A tracking marker on a ship model stands out to port on a mast that leans 45°, and this piece holds the mast's lower end on a bar across the deck and lets its lean be set. The bar is 20 mm wide with a 6 mm slot for M4 nuts; from the point under the pivot it ends 33 mm to port, the last 3 of them a plastic cap, and is free for 55 mm inboard. The mast ends in a knuckle 20 mm wide, rounded to a 22 mm radius about a 5 mm pivot bolt, and the marker is 490 mm from the pivot. The mast's weight turns it down with about 0.2 N m, and a passing hand may knock the marker with 10 N from any side. Spray is normal; one is needed a year.

A single fork with modest loads is printed, in solid PETG, standing on its foot. Two cheeks, 6.5 mm thick and 20.3 apart, take the knuckle, and the pivot bolt squeezes them onto it, so the lean can be set and is held by friction against the mast's weight. PETG creeps, so the bolt will need retightening. A gap of just 20 would leave the 20 mm knuckle no play, and a printed gap easily comes out narrow: hence the 0.3 more, and the bolt draws the cheeks shut.

The pivot is 32 mm up: 7 of foot, 22 of knuckle and 3 of clearance. The foot runs from 44 mm inboard to 30 to port, where the bar's cap begins, with 4.5 mm holes at 34 inboard and 23 to port, outside the knuckle's round.

The worst knock for the foot is along the boat, across the narrow bar: 10 N at 378 mm up over 10 mm of half width gives about 190 N in each of the two screws, which M4 carries easily.

The worst knock for the pivot is in the plane of the lean: 10 N at 490 mm, with the weight's 0.2 N m, makes 5.1 N m. With two faces, a friction of 0.2 and a mean radius of 10 mm, holding that takes about 1.3 kN in the bolt. Under a bare M5 button head, 9.5 mm across, this would be 27 MPa, which PETG will not keep up, and such a knock would shift the lean. So the pivot has a 15 mm washer under head and nut, which brings the pressure down to about 8 MPa, and it holds as long as the bolt is kept tight. The bolt is 45 mm long: 33 of closed fork, 2.4 of washers and about 7 of nut make 42.

The part in CadQuery (millimetres):

```python
"""Rake bracket. About the pivot's foot on the bar; the bolt squeezes the knuckle between the cheeks."""

import cadquery as cq

PRINTED_T = 7
RAKE_H = 32
RAKE_BOLTS = (-34, 23)
KNUCKLE_W = 20
GAP = KNUCKLE_W + 0.3  # play for a printed fork; the bolt draws it shut
CHEEK_T = 6.5

half = GAP / 2 + CHEEK_T
top = RAKE_H + 14

bracket = (
    cq.Workplane("YZ")
    .polyline([(-44, 0), (30, 0), (30, PRINTED_T), (12, top), (-26, top), (-44, PRINTED_T)])
    .close()
    .extrude(half, both=True)
)

# the knuckle's slot between the cheeks
slot = cq.Workplane("XY", origin=(0, 0, PRINTED_T)).rect(GAP, 100).extrude(top)
bracket = bracket.cut(slot)

bracket = (
    bracket
    # bolt M5 x 45, with a 15 mm washer under head and nut
    .copyWorkplane(cq.Workplane("YZ", origin=(-half, 0, RAKE_H)))
    .circle(5.5 / 2)
    .cutBlind(2 * half)
    .copyWorkplane(cq.Workplane("XY"))
    .pushPoints([(0, y) for y in RAKE_BOLTS])
    .circle(4.5 / 2)
    .cutBlind(PRINTED_T)
)

result = bracket
```
